On a small off-road vehicle, the steering rack and the parking brake caliper are bolted to hollow frame cross-tubes. Each bolt passes right through its cross-tube, and must not crush it.

- Cross-tube: steel, 50 mm wide, 30 mm high, 3 mm wall. The bolt crosses the 50 mm width at mid-height.
- Inside height of the cross-tube: 24 mm.
- Bolt: M12, tightened to 100 Nm, which clamps with about 42 kN.
- The bolted units sit flat on the cross-tube's side, so nothing may stand proud there.
- The joint must not loosen under steering and braking shocks.
- Needed: 120 a year.

42 kN would pull the 3 mm walls together, so a thick tube carries the clamp force straight across. It is cut from heavy S355 tube, faced to 50 mm on the lathe, and welded into holes through both walls.

The outside is 20 mm and the bore 13 mm, which passes an M12 bolt freely. The body has 181 mm², so it sees 230 MPa. Both ends have a 2 mm outer chamfer that takes the weld, which is then dressed flush. With the chamfer filled, an M12 nut, whose bearing face may be only 16.6 mm across, still meets about 62.5 mm² of the end, outside the bore's broken edge. It presses there with up to 670 MPa, and S355 bears about 700 under a nut. That is too little to spare: the same torque can clamp a quarter harder, and 52 kN would press with 830 MPa, so that the end yields and the bolt loosens. Each nut therefore needs a hardened washer, 24 mm across and 2.5 mm thick, which spreads the 52 kN over the whole end, about 160 mm², at 325 MPa.

The inner edges are broken by 0.5 mm. The end faces, and the cross-tube's side around them as far as the bolted units and the washers cover it, are masked during powder coating, because paint under a bolted joint creeps and lets the bolt loosen.

The model, in CadQuery:

```python
"""Crush tube."""

import cadquery as cq

SLEEVE_BORE = 13
RING_EDGE = 0.5
FLAT_30 = (50, 30, 3)

CRUSH_D, CRUSH_CHAMFER = 20, 2  # tubes for the bolts of parking caliper and steering rack, welded in their chamfers and dressed flush

r, half = CRUSH_D / 2, FLAT_30[0] / 2
end = [(r, half - CRUSH_CHAMFER), (r - CRUSH_CHAMFER, half), (SLEEVE_BORE / 2 + RING_EDGE, half), (SLEEVE_BORE / 2, half - RING_EDGE)]

result = (
    cq.Workplane("XZ")
    .polyline([*end, *((u, -z) for u, z in reversed(end))])
    .close()
    .revolve(360, (0, 0, 0), (0, 1, 0))
)
```
